In the pits, people walk past a robot's steel spike that sticks out at shin height, so its point needs a blunt cover. The spike is 25 mm in diameter and tapers over its last 40 mm to a 2 mm tip; behind the taper more than 200 mm of plain bar is free. The cover must go on and come off by hand in a second or two, without tools, and stay put while the robot is wheeled about on its truck. It should be easy to spot. Nothing else limits its size. It sees knocks and drops to the floor but no fighting, and one is needed a year.

For a single piece with a tapered socket, printing costs least, and red PETG is tough and easy to see. A block of 76 × 140 × 40 mm turns the point into a broad face, with 8 mm rounded corners, and gives the hand something to pull. A 34 mm sleeve carries the socket on to 80 mm.

The socket follows the spike's taper, so the cone and not the tip stops it, with the point about 7 mm short of the outer face. The bore is 25.4 mm. Grip comes from a 25 × 3 mm O-ring in a groove 30.4 mm across, which leaves 2.7 mm for the 3 mm ring, a squeeze of 10%. The ring also seals, so a 2.4 mm vent at the tip lets air out and in.

It is printed on its closed end. The groove's upper side slopes at 45°, so nothing inside needs support.

The part in CadQuery (millimetres):

```python
"""Spike guard."""

import cadquery as cq

SPIKE_D = 25
SPIKE_CONE = 40
GUARD, GUARD_END = (76, 140, 40), 8
GUARD_SLEEVE, GUARD_GROOVE, GUARD_RING_Z, GUARD_VENT = (34, 40), (30.4, 4), 71, 2.4  # an O-ring 25 x 3, squeezed 10%, grips the spike


def turned(*points):
    """A solid of revolution about z from its half section, as (diameter, z)."""
    return (
        cq.Workplane("XZ")
        .polyline([(d / 2, z) for d, z in points])
        .close()
        .revolve(360, (0, 0, 0), (0, 1, 0))
    )


top, bore = GUARD[2] + GUARD_SLEEVE[1], SPIKE_D + 0.4
groove, low, high = GUARD_GROOVE[0], GUARD_RING_Z - GUARD_GROOVE[1] / 2, GUARD_RING_Z + GUARD_GROOVE[1] / 2
guard = (
    cq.Workplane("XY")
    .box(*GUARD, centered=(True, True, False))
    .edges("|Z")
    .fillet(8)
    .faces("|Z")
    .edges()
    .chamfer(2)
    .union(cq.Workplane("XY").circle(GUARD_SLEEVE[0] / 2).extrude(top))
    .cut(turned((0, 0), (GUARD_VENT, 0), (GUARD_VENT, GUARD_END - 0.2), (bore, GUARD_END + SPIKE_CONE - 0.2), (bore, top - 1), (bore + 2, top), (0, top)))  # the socket is vented at its tip
    .cut(turned((0, low), (groove, low), (groove, high), (0, high + groove / 2)))  # its roof slopes, to print without support
)

result = guard
```
